The live joints in a solar junction box must be kept from water, air and fingers for 30 years outdoors. Heights are from the box's underside.

- Inside, the box is about 106 x 35 mm, with its floor at 1.8 mm and rim at 17 mm. The lid's skirt reaches down to 15 mm.
- A 12 mm square window in the floor opens onto a 10 mm hole through the rear glass and film, 2.5 mm deep. Two live ribbons rise through it. A sealed 0.8 mm gap lies between box and glass.
- Two copper terminals have their tops at 5.2 mm, 3 mm apart, with 16.5 V between them. The diode across them reaches 9.7 mm.
- The string is at up to 1500 V to earth, and the joints need IP68.
- The diode gives off up to 6.3 W, which must reach the box and the glass.
- -40 to +85 °C; 1,000,000 a year.

Only a liquid gets under the terminals and down the lead hole, so the box is filled with two-part silicone that cures in place. It stays soft in the cold and does not strain the solder joints as copper, glass and plastic expand differently. The grade conducts 0.6 W/mK, better than still air, so it carries heat from the terminals to the box and glass.

The fill starts at the bottom of the lead hole, passes through the window and rises to 13 mm. That puts 3.3 mm over the diode, the highest part, and leaves 2 mm below the lid's skirt, so a slightly high fill does not hold the lid up.

It is poured once the ribbons are soldered. The joints cannot be reached afterwards, so a failed diode means a lost box.

The part in CadQuery (millimetres):

```python
"""Middle potting. Fills the lead hole, the window and the box to above all live metal."""

from math import radians, tan
import cadquery as cq

GLASS_T, FILM_T = 2, 0.5
LEAD_HOLE = 10
GLASS_FACE = FILM_T + GLASS_T
CELL_T = 0.14
RIBBON_W = 6
RIBBON_T = 0.4
RIBBON_R = 0.8
RIBBON_REACH = 180
TAIL_X = 2
TAIL_FOLD = 9
RIBBON_Z = (RIBBON_T - CELL_T) / 2  # the ribbon's middle, from the bottom of the lead hole
BOX_L, BOX_W, BOX_R, BOX_WALL, DRAFT = 110, 39, 4, 1.8, 1
BED_T = 0.8
WINDOW = 12
POTTING_Z = 13
ROOT_R = 0.7
BOX_Z = GLASS_FACE + BED_T
SEAT_Z, RIB_X, RIB_T, RIB_L = 4.4, 9, 1.2, 24
CODE_X = -0.5
CODE_L = 5
CODE_H = 5
POST_X, POST_Y, HEAD_D, HEAD_H = 32, 9, 4.4, 1
TERMINAL_IN, TERMINAL_OUT, TERMINAL_W, TERMINAL_T, TERMINAL_R = 1.5, 44, 32, 0.8, 0.8
TERMINAL_DROP, TAIL_NOTCH = 2.2, (6.4, 8, 0.6)
TERMINAL_TOP = SEAT_Z + TERMINAL_T
FOLD_Z = BOX_Z + TERMINAL_TOP + RIBBON_T / 2
DIODE_BODY, DIODE_TAB = (9, 10.2, 4.5), (10.3, 10.2, 1.3)  # JEDEC TO-263AB
LEG_L, LEG_W, LEG_T, LEG_Z, LEG_FOOT, LEG_PITCH = 4.9, 0.8, 0.5, 2.5, 2.3, 5.08  # JEDEC TO-263AB
DIODE_X, DIODE_Y = 0.2, 9.4
CORE_D = 2.4
PARTING_Z = TERMINAL_TOP + CORE_D / 2


def rounded_rect(length, width, radius):
    return cq.Sketch().rect(length, width).vertices().fillet(radius)


def make_outer_ribbon():
    """Runs from its tip on the terminal down through the lead hole and out."""
    path = (
        cq.Workplane("XZ")
        .moveTo(TAIL_X + TAIL_FOLD, FOLD_Z)
        .lineTo(TAIL_X + RIBBON_R, FOLD_Z)
        .tangentArcPoint((-RIBBON_R, -RIBBON_R))
        .lineTo(TAIL_X, RIBBON_Z + RIBBON_R)
        .tangentArcPoint((RIBBON_R, -RIBBON_R))
        .lineTo(RIBBON_REACH, RIBBON_Z)
    )
    start = cq.Plane(origin=(TAIL_X + TAIL_FOLD, 0, FOLD_Z), xDir=(0, 1, 0), normal=(-1, 0, 0))
    return cq.Workplane(start).rect(RIBBON_W, RIBBON_T).sweep(path)


def box_room(top):
    inset = BOX_WALL + (PARTING_Z - BOX_WALL) * tan(radians(DRAFT))
    return (
        cq.Workplane("XY", origin=(0, 0, BOX_WALL))
        .placeSketch(rounded_rect(BOX_L - 2 * inset, BOX_W - 2 * inset, BOX_R - inset))
        .extrude(top - BOX_WALL, taper=-DRAFT)
        .faces("<Z")
        .edges()
        .fillet(ROOT_R)
    )


def make_terminal():
    """Both edges fold down toward the box's floor to shed the diode's heat."""
    length = TERMINAL_OUT - TERMINAL_IN
    under = cq.Workplane("XY", origin=(TERMINAL_IN, 0, -TERMINAL_DROP))
    inside = (
        under.box(length, TERMINAL_W - 2 * TERMINAL_T, TERMINAL_DROP, centered=(False, True, False))
        .edges("|X and >Z")
        .fillet(TERMINAL_R)
    )
    # lets the ribbon's tail up
    notch = cq.Workplane("XY").placeSketch(rounded_rect(*TAIL_NOTCH)).extrude(TERMINAL_T)
    return (
        under.box(length, TERMINAL_W, TERMINAL_DROP + TERMINAL_T, centered=(False, True, False))
        .edges("|X and >Z")
        .fillet(TERMINAL_R + TERMINAL_T)
        .cut(inside)
        .cut(notch)
    )


def make_diode():
    """The tab, toward +x, is the cathode; both legs are the anode."""
    heel, knee = LEG_FOOT - LEG_L, (LEG_FOOT - LEG_L) / 2
    diode = cq.Workplane("XY").box(*DIODE_BODY, centered=(False, True, False))
    diode = diode.union(cq.Workplane("XY").box(*DIODE_TAB, centered=(False, True, False)))
    for y in (-LEG_PITCH / 2, LEG_PITCH / 2):
        leg = (
            cq.Workplane("XZ", origin=(0, y, 0))
            .polyline([(-LEG_L, 0), (heel, 0), (knee, LEG_Z), (0, LEG_Z), (0, LEG_Z + LEG_T),
                       (knee - LEG_T / 2, LEG_Z + LEG_T), (heel - LEG_T / 2, LEG_T), (-LEG_L, LEG_T)])
            .close()
            .extrude(LEG_W / 2, both=True)
        )
        diode = diode.union(leg)
    return diode


HALF_TURNS = (0, 180)

window = (
    cq.Workplane("XY", origin=(0, 0, -BED_T))
    .placeSketch(rounded_rect(WINDOW, WINDOW, BOX_R / 2))
    .extrude(BED_T + BOX_WALL)
)
lead_hole = cq.Workplane("XY", origin=(0, 0, -BOX_Z)).circle(LEAD_HOLE / 2).extrude(GLASS_FACE)

# seats for the terminals
floor = cq.Workplane("XY", origin=(0, 0, BOX_WALL))
ribs = (
    floor.pushPoints([(-RIB_X, 0), (RIB_X, 0)])
    .rect(RIB_T, RIB_L)
    .extrude(SEAT_Z - BOX_WALL, taper=DRAFT)
)
seats = (
    cq.Workplane("XY", origin=(0, 0, BOX_WALL))
    .rarray(2 * POST_X, 2 * POST_Y, 2, 2)
    .circle(HEAD_D / 2)
    .extrude(SEAT_Z - BOX_WALL, taper=DRAFT)
)
# coding rib: a reversed diode lands on it
coding_rib = (
    cq.Workplane("XY", origin=(CODE_X, -DIODE_Y, BOX_WALL))
    .rect(RIB_T, CODE_L)
    .extrude(CODE_H, taper=DRAFT)
)
# staked heads; their posts fill the terminals' holes
heads = (
    cq.Workplane("XY", origin=(0, 0, TERMINAL_TOP))
    .rarray(2 * POST_X, 2 * POST_Y, 2, 2)
    .circle(HEAD_D / 2)
    .extrude(HEAD_H)
)

potting = (
    box_room(POTTING_Z)
    .union(window)
    .union(lead_hole)
    .cut(ribs)
    .cut(seats)
    .cut(coding_rib)
    .cut(heads)
    .cut(make_diode().translate((DIODE_X, DIODE_Y, TERMINAL_TOP)))
)
terminal = make_terminal().translate((0, 0, SEAT_Z))
outer_ribbon = make_outer_ribbon().translate((0, 0, -BOX_Z))
for turn in HALF_TURNS:
    potting = potting.cut(terminal.rotate((0, 0, 0), (0, 0, 1), turn))
    potting = potting.cut(outer_ribbon.rotate((0, 0, 0), (0, 0, 1), turn))

result = potting
```
